- Finishes the side of a robot's base between two corner panels, and leaves the bay behind it open so that the speed controllers' fans get air and their lamps can be seen.
- Datum: the middle of the bay. Two horizontal rails, 35 mm high, run along it with their inner edges 68.5 mm above and below.
- Uprights begin 161.5 mm to each side, and the corner panels, 1 mm thick, end there too.
- The rails have pilot holes for 4.2 mm tapping screws at ±141.5 mm, 81 mm above and below the datum.
- Deck top and skirt edge: ±105.5 mm.
- Carries no load; hands reach through it in the pit.
- Two a year, one on each side, in the team's colour.

The part is trim round a hole, so flat 1 mm 5052 is enough, level with the corner panels. It is laser cut and painted.

Outside it measures 322.2 × 211 mm, which leaves 0.4 mm to each corner panel and covers the full height from skirt to deck. The opening is 311 × 137 mm. Its long edges follow the rails' inner edges, so no air is lost and no sheet overhangs there. The upper and lower bands are 37 mm high and carry the four screws in 5 mm holes, whose play takes up the welded frame's errors.

The side strips are only 5.6 mm wide and unsupported. They stay weak when the part is screwed on, since the screws hold only the bands: as a 137 mm strip fixed at both ends, with a section modulus of 0.93 mm³ and a yield strength of 193 MPa, one starts to bend for good at 8 × 193 × 0.93 / 137 = 10 N, pressed in or pulled out at mid-height. A hand can do that. I accept it for the wider opening, as the strips carry nothing and a bent one can be pressed flat again. Inner corners have a 2.5 mm radius, and the edges are broken 0.2 mm before painting.

The part in OpenSCAD (millimetres):

```openscad
// Window frame. The middle of the bay is at x = -3.5, y = 0; x runs along the rails and y points up.

$fn = 96;

PANEL_HOLE = 5;
RIVET_NUT_HEAD = 0.5;
DECK_Z = 320;
SKIRT_Z = 109;
SKIN_T = 1;
DECK_T = 1.5;
RAIL_H = 35;
FRAME_TOP = DECK_Z - DECK_T - RIVET_NUT_HEAD;
UPPER_Z = FRAME_TOP - RAIL_H / 2;
MID_Z = (SKIRT_Z + DECK_Z) / 2;
WINDOW_X = [-165, 158];
WINDOW_RIM = [6, 37];
ROW_IN = 5;  // the screw rows lie this far from the rails' middle, toward the window
ROWS = [ROW_IN - (UPPER_Z - MID_Z), UPPER_Z - MID_Z - ROW_IN];
PANE_X = [-145, 138];
CORNER_R = 2.5;
FOOT_PLAY = 0.4;

WINDOW_W = WINDOW_X[1] - WINDOW_X[0];
SKIN_H = DECK_Z - SKIRT_Z;


module rounded_rectangle(size, r) {
    offset(r = r)
        square([size[0] - 2 * r, size[1] - 2 * r], center = true);
}

// Rows along both rails
module skin_screws(places) {
    for (u = places, z = ROWS)
        translate([u, z])
            circle(d = PANEL_HOLE);
}


linear_extrude(height = SKIN_T)
    difference() {
        translate([(WINDOW_X[0] + WINDOW_X[1]) / 2, 0])
            difference() {
                square([WINDOW_W - 2 * FOOT_PLAY, SKIN_H], center = true);
                rounded_rectangle([WINDOW_W - 2 * WINDOW_RIM[0], SKIN_H - 2 * WINDOW_RIM[1]], CORNER_R);
            }
        skin_screws(PANE_X);
    }
```
